- Carries a wind vane's two bearings and its circuit board, and closes the housing. 8,000 a year, outdoors, -30 to 50 °C.
- Datum: the seam, z = 0, and the axis; angles counter-clockwise from above.
- Base: 53 mm across. Its bore is 48.2 mm, opening to 50.3 mm above z = -3.7 for a 47 × 1.5 mm O-ring. Three 6.5 mm cups with floors at z = -9 lie on a 33 mm circle at 0, 120 and 255 degrees; 2.9 mm screws rise 10.5 mm from them.
- Bearings: 9 × 4 mm, top at z = 54; 13 × 5 mm, underside at z = 16. Neither may be squeezed enough to bind.
- Board: top face at z = -3.5, three 2.2 × 9.5 mm screws on a 33 mm circle at 60, 180 and 300 degrees.
- Turning hub: bore 14.4 mm at z = 29.5, 13.9 mm at z = 54. Rain must not follow it in, and nothing may rub.
- Gust: 28 N sideways on the upper bearing, 16 N the other way on the lower.

Rain and bearing fit shape this part. A shoulder blends into a neck, which steps in to a 12.5 mm spigot that rises inside the hub. The gap is just under 1 mm all round, so nothing rubs and water has 24.5 mm to climb.

It is moulded in black ABS. The bore widens both ways from the upper bearing's step, so two core pins can meet there. Each bearing seat is 0.2 mm over size with six crush ribs that are 0.1 mm tight, which grips the ring without stretching the neck.

The gust bends the spigot's foot with 28 N × 23.5 mm = 660 N·mm, about 4 MPa.

Three posts reach down to the cups and three shorter bosses hold the board, all with cored pilot holes. The lip is 48 mm across. It stretches the O-ring by 2 per cent, and a step above keeps the ring down.

The part in FreeCAD (millimetres):

```python
"""Upper housing."""

import FreeCAD as App
import Part
from FreeCAD import Vector
from math import cos, radians, sin, tan

DRAFT = 0.6
TAPER = tan(radians(DRAFT))
WALL = 2.4
UPPER_BEARING = (9, 4, 5.6)  # 684: outside, width, over the inner ring
LOWER_BEARING = (13, 5, 6.9)  # 624
BODY_D = 53
SEAL_D = 50.3
SCREW_CIRCLE, SCREWS = 33, 3
POST_ANGLES = (0, 120, 255)  # uneven, so that the head and its stored zero fit the base one way only
SEAM_EDGE, ROOT_R, LEAD_IN = 0.15, 0.6, 0.3
SHOULDER_H, SHOULDER_R, BLEND_R = 8, 6, 10
NECK_D, NECK_H, NECK_CHAMFER = 16.5, 26.5, 2
SPIGOT_D, SPIGOT_H = NECK_D - 2 * NECK_CHAMFER, 54  # rises inside the hub
LIP_D, LIP_H, LIP_WALL = 48, 7, 1.6
BACKING_D, BACKING_H = SEAL_D - 0.2, 1.6  # a step on the lip holds the O-ring down, below the flare that opens the base's bore from z = -1.5 up
CEILING = SHOULDER_H - WALL
LOWER_STEP, UPPER_STEP, STEP_W = 21, SPIGOT_H - UPPER_BEARING[1], 0.8
SEAT_GAP = 0.2  # the outer rings touch only the crush ribs, which spares the neck a hoop stress
CRUSH_D, CRUSH_L, CRUSH_RIBS, CRUSH = 1.2, 3.4, 6, 0.1  # the last: how tight they are on the diameter
POST_D, POST_DROP, POST_PILOT = 6.2, 9, 2.45  # for the housing screws
MOUTH_D, MOUTH_H = 3, 2  # leads the screw into its pilot
BOSS_D, BOSS_DROP, BOSS_PILOT = 4.8, 3.5, 1.85  # for the board screws
BOSS_ANGLES = [(180 + 360 * i) / SCREWS for i in range(SCREWS)]
AXIS = Vector(0, 0, 1)


def make_profile(points):
    """A closed wire through points (y, z), rounded where a radius follows; the first and last stay sharp."""
    corners = [Vector(0, point[0], point[1]) for point in points]
    edges, last = [], corners[-1]
    for i, (_, _, *radius) in enumerate(points):
        corner = corners[i]
        if not radius:
            edges.append(Part.LineSegment(last, corner).toShape())
            last = corner
            continue
        r = radius[0]
        back = (corners[i - 1] - corner).normalize()
        ahead = (corners[i + 1] - corner).normalize()
        half = back.getAngle(ahead) / 2
        start, end = corner + back * (r / tan(half)), corner + ahead * (r / tan(half))
        middle = corner + (back + ahead).normalize() * (r / sin(half) - r)
        edges.append(Part.LineSegment(last, start).toShape())
        edges.append(Part.Arc(start, middle, end).toShape())
        last = end
    return Part.Wire(edges)


def make_rib(d, height):
    """A round rib with a domed end, to be sunk into a wall."""
    rib = Part.makeCylinder(d / 2, height)
    return rib.makeFillet(0.4 * d, [edge for edge in rib.Edges if edge.BoundBox.ZMin > height / 2])


def make_pins(angles, d, z, height, taper=0):
    """Round pins that rise from z at the given angles on the screw circle."""
    foot = Vector(SCREW_CIRCLE / 2, 0, z)
    if taper:
        pin = Part.makeCone(d / 2, d / 2 - height * taper, height, foot)
    else:
        pin = Part.makeCylinder(d / 2, height, foot)
    return [pin.rotated(Vector(), AXIS, angle) for angle in angles]


rim_r, neck_r = BODY_D / 2 - SHOULDER_H * TAPER, NECK_D / 2 + (NECK_H - SHOULDER_H) * TAPER
spigot_z = NECK_H + NECK_CHAMFER
upper_r, lower_r = ((bearing[0] + SEAT_GAP) / 2 for bearing in (UPPER_BEARING, LOWER_BEARING))
lip_r = LIP_D / 2 - LIP_WALL
points = [
    (LIP_D / 2 - 2 * (LIP_H - BACKING_H) * TAPER - LEAD_IN, -LIP_H),
    (LIP_D / 2 - 2 * (LIP_H - LEAD_IN - BACKING_H) * TAPER, -LIP_H + LEAD_IN),
    (LIP_D / 2, -BACKING_H),
    (BACKING_D / 2 - BACKING_H * TAPER, -BACKING_H),
    (BACKING_D / 2, 0),
    (BODY_D / 2 - SEAM_EDGE, 0),
    (BODY_D / 2 - SEAM_EDGE * TAPER, SEAM_EDGE),
    (rim_r, SHOULDER_H, SHOULDER_R),
    (neck_r, SHOULDER_H, BLEND_R),
    (NECK_D / 2, NECK_H),
    (SPIGOT_D / 2, spigot_z),
    (SPIGOT_D / 2 - (SPIGOT_H - spigot_z) * TAPER, SPIGOT_H),
    (upper_r + UPPER_BEARING[1] * TAPER, SPIGOT_H),
    (upper_r, UPPER_STEP),
    (upper_r - STEP_W, UPPER_STEP),
    (upper_r - STEP_W + (UPPER_STEP - spigot_z) * TAPER, spigot_z - 1),
    (lower_r - STEP_W - 0.1, NECK_H - 1),
    (lower_r - STEP_W, LOWER_STEP),
    (lower_r, LOWER_STEP),
    (lower_r + (LOWER_STEP - CEILING) * TAPER, CEILING, BLEND_R),
    (lip_r - (LIP_H + CEILING) * TAPER, CEILING, WALL / 2),
    (lip_r, -LIP_H),
]
housing = Part.Face(make_profile(points)).revolve(Vector(), AXIS, 360)

rib = make_rib(CRUSH_D, CRUSH_L)
for outside, step, tilt in ((UPPER_BEARING[0], UPPER_STEP, 0), (LOWER_BEARING[0], LOWER_STEP, 180)):
    placed = rib.rotated(Vector(), Vector(1, 0, 0), tilt)
    placed.translate(Vector((outside - CRUSH + CRUSH_D) / 2, 0, step))
    housing = housing.fuse([placed.rotated(Vector(), AXIS, 360 * i / CRUSH_RIBS) for i in range(CRUSH_RIBS)])

for angles, d, drop, pilot in (
    (POST_ANGLES, POST_D, POST_DROP, POST_PILOT),
    (BOSS_ANGLES, BOSS_D, BOSS_DROP, BOSS_PILOT),
):
    housing = housing.fuse(make_pins(angles, d, -drop, drop + CEILING + 2, -TAPER))
    roots = []
    for angle in angles:
        x, y = SCREW_CIRCLE / 2 * cos(radians(angle)), SCREW_CIRCLE / 2 * sin(radians(angle))
        around = App.BoundBox(
            x - 0.6 * d, y - 0.6 * d, CEILING - 0.1, x + 0.6 * d, y + 0.6 * d, SHOULDER_H
        )
        roots += [edge for edge in housing.Edges if around.isInside(edge.BoundBox)]
    housing = housing.makeFillet(ROOT_R, roots)
    housing = housing.cut(make_pins(angles, pilot, -drop, drop + CEILING, TAPER))
housing = housing.cut(make_pins(POST_ANGLES, MOUTH_D, -POST_DROP, MOUTH_H))

result = housing
Part.show(result)
```
